A centrifugal blower stands on a sheet-steel plenum in a ventilated cabinet. Design the front wall of its housing, which also carries the motor and wheel; 400 a year.

- Datum: the shaft's axis.
- The curved housing wall behind it reaches 195 mm left, 140 right and 165 up. Its outer corner radii are 171 mm top left and 137 top right. It is welded to this part.
- The plenum's flat top, 170 mm below the axis, ends 105 mm right of it. Plenum and housing are mild steel, powder coated together after welding.
- The wheel, 220 mm across, goes in and out through this wall with the motor. A separate ring then narrows the opening.
- Three rubber mounts with M6 studs hold the motor, on a radius of 128 mm, one straight above the axis, reached from the front only.
- Motor, shaft and wheel weigh 6.6 kg.
- Free room: 231 mm left, 183 right.

The wheel has to come out forward, so the opening is 228 mm, 4 mm clear all round a 220 mm wheel.

Three 8.7 mm holes on the 128 mm radius take press-in M6 nuts. The mounts then screw in from the front, and nobody has to reach into the housing. Between these holes and the opening 9.6 mm of metal remains. Each nut carries about 6.6 x 9.81 / 3 = 22 N, so 1.2 mm sheet is enough.

The outline stands 6 mm outside the housing's straight sides, which gives a ledge for the weld. The upper corners have a 120 mm radius, smaller than the housing's own, so the sheet covers the curves as well. At the foot it stays straight: 201 + 105 = 306 mm of edge stands on the plenum and takes weight down to it. The last 41 mm overhang the plenum, as the housing does.

The part is flat, laser cut from DC01. That welds to the mild steel round it and is powder coated in the same batch.

The model, in CadQuery:

```python
"""Front cheek."""

import cadquery as cq

SKIN = 1.2
PLENUM_S = 1100
FAN_S = 1270
WHEEL_D = 220
SCROLL = [(-45, PLENUM_S - FAN_S), (-45, -125), (140, -125), (140, 165), (-195, 165), (-195, PLENUM_S - FAN_S)]
MOUNT_R = 128

opening = WHEEL_D + 8

(left, foot), (right, top) = SCROLL[-1], SCROLL[3]
cheek = (
    cq.Workplane("XY")
    .polyline([(left - 6, foot), (right + 6, foot), (right + 6, top + 6), (left - 6, top + 6)])
    .close()
    .extrude(SKIN)
    .edges("|Z and >Y")
    .fillet(120)
    .faces(">Z")
    .workplane(origin=(0, 0, SKIN))
    .hole(opening)
    .faces(">Z")
    .workplane(origin=(0, 0, SKIN))
    .polarArray(MOUNT_R, 90, 360, 3)
    .hole(8.7)
)

result = cheek
```
